Hang a 3D laser scanner under the front corner of a field robot's deck so that it keeps 270° of free view. The scanner is 104 mm across, 98 mm high and weighs 0.95 kg; three M4 threads in its base lie on a 72 mm circle. Its base must sit 101 mm below the deck's underside. The deck offers two M5 threads, 32 mm apart, on a line 88 mm from the scanner's axis towards the robot's middle, and the blind 90° points the same way. Canes may push on the scanner with 100 N. The part lives outdoors in rain and spray, and 60 a year are wanted.

The only place for a support is the blind quarter, so the seat is a Z: a round plate under the scanner, one upright web on the inboard side, and a tab against the deck. It is laser-cut from 4 mm 5052-H32, folded with 5 mm inside radii and tumbled.

The web is 56 mm wide, and its face stands 59 mm from the scanner's axis. It hides 2 × atan(28 / 59) = 51°, well inside the 90° allowed, and leaves 7 mm beside the housing.

The worst level push is 100 N low down, 101 mm under the deck: 10 Nm. At the line of the two 5.5 mm holes the tab has 45 mm of metal left, which gives about 84 MPa, less than half of the alloy's yield.

The plate has the scanner's own 104 mm diameter, so nothing sticks out to catch a cane. Three 4.5 mm holes let the scanner's screws in from below.

CAD program (CadQuery, mm):

```python
"""Scanner seat. Hangs from the deck; its web stands inboard, outside the scanner's 270 degrees."""

import math
import cadquery as cq

BOTH = (1, -1)
CLEAR = {3: 3.4, 4: 4.5, 5: 5.5, 6: 6.6, 8: 9}
DECK_T = 6
DECK_TOP = 475
DECK_Z = DECK_TOP - DECK_T
SCANNER_D = 104
SCANNER_Z = 368


def circle(r, count, start=0):
    """Points spaced evenly round the origin."""
    turns = [math.radians(start + 360 * k / count) for k in range(count)]
    return [(r * math.cos(a), r * math.sin(a)) for a in turns]


SEAT_T, SEAT_REACH, SEAT_WEB, SEAT_TAB = 4, 54, 56, 34
BEND_R = 5
SCANNER_SCREWS = circle(36, 3, 30)
SEAT_SCREWS = [(s * 16, 20) for s in BOTH]

high, half = DECK_Z - SCANNER_Z - SEAT_T - 2 * BEND_R, SEAT_WEB / 2
outer = BEND_R + SEAT_T

# Side profile of the folded strip: seat, web and deck tab
strip = (
    cq.Workplane("YZ")
    .moveTo(0, -SEAT_T)
    .lineTo(SEAT_REACH, -SEAT_T)
    .tangentArcPoint((outer, outer))
    .vLine(high)
    .tangentArcPoint((BEND_R, BEND_R))
    .hLine(SEAT_TAB)
    .vLine(SEAT_T)
    .hLine(-SEAT_TAB)
    .tangentArcPoint((-outer, -outer))
    .vLine(-high)
    .tangentArcPoint((-BEND_R, -BEND_R))
    .lineTo(0, 0)
    .close()
    .extrude(half, both=True)
)

seat = (
    cq.Workplane("XY")
    .circle(SCANNER_D / 2)
    .extrude(-SEAT_T)
    .union(strip)
    .copyWorkplane(cq.Workplane("XY"))
    .pushPoints(SCANNER_SCREWS)
    .hole(CLEAR[4], SEAT_T)
    .copyWorkplane(cq.Workplane("XY", origin=(0, SEAT_REACH + outer + BEND_R, DECK_Z - SCANNER_Z)))
    .pushPoints(SEAT_SCREWS)
    .hole(CLEAR[5], SEAT_T)
)

result = seat
```
